A ring magnet has to spin round a fixed stator at up to 2,500 rpm, and this piece holds it and closes its magnetic circuit. Heights are from the inside of its floor toward the open end. The ring is bonded ferrite of at most 0.25 T with ten poles on its inside; it measures 63.9 mm outside, 57 mm inside and 16 mm long, and must lie from 4 to 20 mm. Its outer edges are chamfered 0.8 mm. The stator's plastic parts come down to 1.4 mm within 17 mm radius, and to 2 mm at 26.6 mm radius. A brass hub with an 11.9 mm spigot and a 17 mm flange sits in the centre and transmits 0.11 N·m. Outside, a fixed cover leaves 35.6 mm radius and 3.1 mm behind the inside of the floor. The yearly number is 300,000.

The cup must be magnetic and strong in thin sheet, so I draw it from 0.91 mm galvanised steel. Spinning presses the magnet outward into the wall, which spares the glue.

The wall's bore is 64 mm, leaving 0.05 mm a side for glue. Below 4 mm height it steps in to 56 mm, and the magnet stands on that shoulder. This sets its axial place without a fixture. The shoulder's corner is restruck to a 1.2 mm radius. The magnet's chamfer clears most of it, but its edge may ride on the bend and stand about 0.05 mm high.

The thin wall is a compromise. Half a pole's flux would bring it to between 1.6 T for a sine-shaped field and 2.5 T for a square one, so it works near saturation and the motor's torque must be measured.

The floor has a 12 mm hole with four 1.4 mm notches that the staked hub fills, so the joint can't slip. Outside, 2.7 mm remain to the cover round the wall, and 2.2 mm behind the floor.

The part in FreeCAD (millimetres):

```python
"""Rotor cup. The inside of its floor lies at z = 0."""

import FreeCAD as App
import Part
from FreeCAD import Vector

MAGNET_L = 16
ROTOR_BORE = 64
ROTOR_T = 0.91
ROTOR_DEPTH = 20
ROTOR_BEND = 1.8
ROTOR_STEP_D = 56  # the bore below the shoulder that the magnet stands on
ROTOR_STEP_BEND = 1.2  # restruck
HUB_SPIGOT_D = 12
HUB_KEY_D = 1.4  # notches in the cup that the staked spigot fills
HUB_KEYS = 4


def rotor_line(outward, height):
    """Corners and bend radii of the rotor cup's section, at a depth outward from its inside: floor, step, the magnet's shoulder and wall."""
    step, wall, shoulder = ROTOR_STEP_D / 2 + outward, ROTOR_BORE / 2 + outward, ROTOR_DEPTH - MAGNET_L - outward
    points = [(0, -outward), (step, -outward), (step, shoulder), (wall, shoulder), (wall, height)]
    return [Vector(x, 0, z) for x, z in points], [ROTOR_BEND + outward, ROTOR_STEP_BEND + ROTOR_T - outward, ROTOR_STEP_BEND + outward]


def bent_line(points, radii):
    """Edges through the points, in order, with the square corners rounded."""
    edges = []
    start = points[0]
    for before, corner, after, radius in zip(points, points[1:], points[2:], radii):
        a = corner + (before - corner).normalize() * radius
        b = corner + (after - corner).normalize() * radius
        centre = a + b - corner
        middle = centre + (corner - centre).normalize() * radius
        edges.append(Part.LineSegment(start, a).toShape())
        edges.append(Part.Arc(a, middle, b).toShape())
        start = b
    edges.append(Part.LineSegment(start, points[-1]).toShape())
    return edges


def hub_opening():
    base, height = -2 * ROTOR_T, 3 * ROTOR_T  # runs past both sides of the floor
    spigot = Part.makeCylinder(HUB_SPIGOT_D / 2, height, Vector(0, 0, base))
    key = Part.makeCylinder(HUB_KEY_D / 2, height, Vector(-HUB_SPIGOT_D / 2, 0, base))
    keys = [key.rotated(Vector(0, 0, 0), Vector(0, 0, 1), i * 360 / HUB_KEYS) for i in range(HUB_KEYS)]
    return spigot.multiFuse(keys)


inside, inside_radii = rotor_line(0, ROTOR_DEPTH)
outside, outside_radii = rotor_line(ROTOR_T, ROTOR_DEPTH)
rim = Part.LineSegment(inside[-1], outside[-1]).toShape()
middle = Part.LineSegment(outside[0], inside[0]).toShape()
edges = bent_line(inside, inside_radii) + [rim] + bent_line(outside, outside_radii)[::-1] + [middle]
section = Part.Face(Part.Wire(edges))

cup = section.revolve(Vector(0, 0, 0), Vector(0, 0, 1), 360)
cup = cup.cut(hub_opening())

result = cup
Part.show(result)
```
